Over each end of a theodolite's telescope this strap keeps a 23 mm collar down in its support, and swings open when the telescope is lifted out. From the collar's centre, the support has forks with 2 mm slots at 14.5 mm either side, crossed 1 mm up by a fixed hinge pin of 2 mm on one side and on the other by a loose pin of 1.9 mm with a 1 mm point, pushed in by hand; the forks are rounded to 2.7 mm radius about the pins, the slots' floors lie 2.3 mm below the centre and flanges on the collar stand 6.6 mm apart. A rubber cushion, 4 mm across and 2 mm thick, must press on the collar's top without play in the pins; 200 are needed a year, for use outdoors.

I mill this as a brass arch, 6 mm thick, so it clears the flanges by 0.3 mm each side. It is bored 23.4 mm so that only the cushion touches the collar. The cushion sits in a 4.2 mm pocket whose floor is 13.2 mm from the centre. It would reach in to 11.2 mm, so the 11.5 mm collar squeezes it by 0.3 mm. That lifts the clip against both pins and takes out their play.

The pin holes are 2.2 mm and lie 0.1 and 0.15 mm higher than the pins, so the clip sits right once lifted. On the loose pin's side the hole is countersunk to 3.2 mm from both faces, so the point finds it.

The ends are thinned to 1.9 mm tongues, rounded to 2.7 mm radius, which leaves 0.6 mm over the slots' floors. One side is milled with the outline, the other in soft jaws.

The model, in CadQuery:

```python
"""Clip. About the line of sight, which is z; y is up."""

import cadquery as cq
from math import acos, atan2, cos, degrees, hypot, radians, sin

CLEAR = {1.6: 1.8, 2: 2.2, 2.5: 2.7, 3: 3.2, 4: 4.3}
WYE_T = 6
KNUCKLE_Y, KNUCKLE_UP, KNUCKLE_R, TONGUE_T, CLIP_R, CLIP_BORE = 14.5, 1, 2.7, 2, 14.5, 23.4
CUSHION_D = 4
CUSHION_SEAT = 13.2
PIN_D = 2
EYE_PIN_D = 1.9
CLIP_MOUTH_D = 3.2
CORNER_R = 3.2


def polar(r, angle):
    return cq.Vector(r * cos(radians(angle)), r * sin(radians(angle)))


CLIP_HOLES = [(side * KNUCKLE_Y, KNUCKLE_UP + (CLEAR[PIN_D] - d) / 2) for side, d in ((-1, EYE_PIN_D), (1, PIN_D))]  # the cushion lifts them against their pins

knuckles = [(side * KNUCKLE_Y, KNUCKLE_UP) for side in (-1, 1)]
knuckle = cq.Vector(*knuckles[1])
reach = hypot(KNUCKLE_UP, KNUCKLE_Y)
rise = atan2(KNUCKLE_UP, KNUCKLE_Y)
leaves = degrees(rise + acos((CLIP_BORE / 2 + KNUCKLE_R) / reach))  # the bore runs out to the knuckles
a, b = polar(CLIP_BORE / 2, leaves), knuckle - polar(KNUCKLE_R, leaves)

# round inside corners
to_rim, to_knuckle = CLIP_R + CORNER_R, KNUCKLE_R + CORNER_R
turn = degrees(rise + acos((to_rim**2 + reach**2 - to_knuckle**2) / (2 * to_rim * reach)))
corner = polar(to_rim, turn)
c = knuckle + (corner - knuckle) * (KNUCKLE_R / to_knuckle)
d = polar(CLIP_R, turn)
m = corner + ((c + d) * 0.5 - corner).normalized() * CORNER_R

clip = (
    cq.Workplane("XY", origin=(0, 0, -WYE_T / 2))
    .moveTo(a.x, a.y)
    .lineTo(b.x, b.y)
    .threePointArc((KNUCKLE_Y + KNUCKLE_R, KNUCKLE_UP), (c.x, c.y))
    .threePointArc((m.x, m.y), (d.x, d.y))
    .threePointArc((0, CLIP_R), (-d.x, d.y))
    .threePointArc((-m.x, m.y), (-c.x, c.y))
    .threePointArc((-KNUCKLE_Y - KNUCKLE_R, KNUCKLE_UP), (-b.x, b.y))
    .lineTo(-a.x, a.y)
    .threePointArc((0, CLIP_BORE / 2), (a.x, a.y))
    .close()
    .extrude(WYE_T)
    .pushPoints(CLIP_HOLES)
    .circle(CLEAR[PIN_D] / 2)
    .cutThruAll()
)

tongue = (TONGUE_T - 0.1) / 2
for side in (1, -1):
    clip = clip.cut(
        cq.Workplane("XY", origin=(0, 0, side * tongue))
        .pushPoints(knuckles)
        .circle(KNUCKLE_R + 0.8)
        .extrude(side * WYE_T)
    )

for side in (1, -1):
    mouth = cq.Plane(origin=(*CLIP_HOLES[0], side * tongue), xDir=(1, 0, 0), normal=(0, 0, side))
    clip = (
        clip.copyWorkplane(cq.Workplane(mouth))
        .pushPoints([(0, 0)])
        .cskHole(CLEAR[PIN_D], CLIP_MOUTH_D, 90)
    )

clip = clip.cut(cq.Workplane("XZ").circle(CUSHION_D / 2 + 0.1).extrude(-CUSHION_SEAT))

result = clip
```
